- When a drone's pod is closed, nobody can reach under its battery floor. This part must lead a strap pushed down on one side so that it comes up on the other.
- Strap: hook-and-loop, 20 mm wide.
- Datum: underside of the floor, on the centre-line. The strap's two slots are centred 79 mm to either side; each is 26 mm long fore and aft and 5.4 mm wide.
- The strap pulls up against the floor itself; the guide feels only the push of threading.
- Room: 25 mm below the floor.
- Dry bay, −20 to 45 °C, no access after assembly.
- Two per aircraft, 120 a year.

Threading is the only load, so the shape matters more than strength. I make a closed trough that is bonded under the floor for good. Sintered PA12 gives the curved ends and thin walls in one piece, with a smooth enough path for the strap.

Inside, the trough is 22 mm wide at the bottom, 1 mm more than the strap on each side, so the strap cannot turn over. It is about 6 mm deep. Both ends are rounded to a 6 mm radius and finish exactly at the outer edges of the slots, 81.7 mm from the middle. The strap's tip therefore meets no step at the end walls: it slides round one end, along the bottom and up the other.

The side walls leave no step either. The slots are 26 mm long, so the rims of straight walls 22 mm apart would stand in the ends of each slot, and a strap pushed down more than 1 mm off the middle would land on one. The side walls therefore flare, from 22 mm apart at 3 mm below the rim to 26 mm at the rim, and the outside follows so that the wall stays 1.8 mm. The flare runs the whole length of the trough, because one that ended beside a slot would leave a step of its own.

The walls are 1.8 mm, and their upper rims are the bonding face. Overall depth is under 8 mm, well inside the room.

The model, in build123d:

```python
"""Strap guide. A trough under the floor: a strap pushed down one slot comes up the other"""

from build123d import *

GLUE = 0.1
PACK = (185, 75, 65)
STRAP_W = 20
PAD = (170, 3, 55)  # foam between the two packs, so that they can swell
PACK_Y = (PACK[1] + PAD[1]) / 2
STRAP_Y = PACK_Y + PACK[1] / 2 + 2.5

def trough(wall):
    """The strap's way, grown by wall; its sides flare to the length of the floor's slots, 26 at the rim"""
    half, knee = STRAP_W / 2 + 1 + wall, -GLUE - 3 - 0.3 * wall  # the outside bends a little lower, which keeps the wall's thickness
    with BuildPart() as body:
        with BuildSketch(Plane.YZ):
            SlotOverall(2 * (STRAP_Y + 2.7 + wall), 2 * (6 + wall))
        extrude(amount=STRAP_W, both=True)
        with BuildSketch(Plane.XZ.offset(-100)):  # the section across, 2 out for 3 up above the knee
            Polygon((-half, -10), (half, -10), (half, knee), (half + 4, knee + 6), (-half - 4, knee + 6), (-half, knee), align=None)
        extrude(amount=200, mode=Mode.INTERSECT)
    return body.part


outside, room = trough(1.8), trough(0)

with BuildPart() as guide:
    add(outside)
    add(room, mode=Mode.SUBTRACT)
    split(bisect_by=Plane.XY.offset(-GLUE), keep=Keep.BOTTOM)

result = guide.part
```
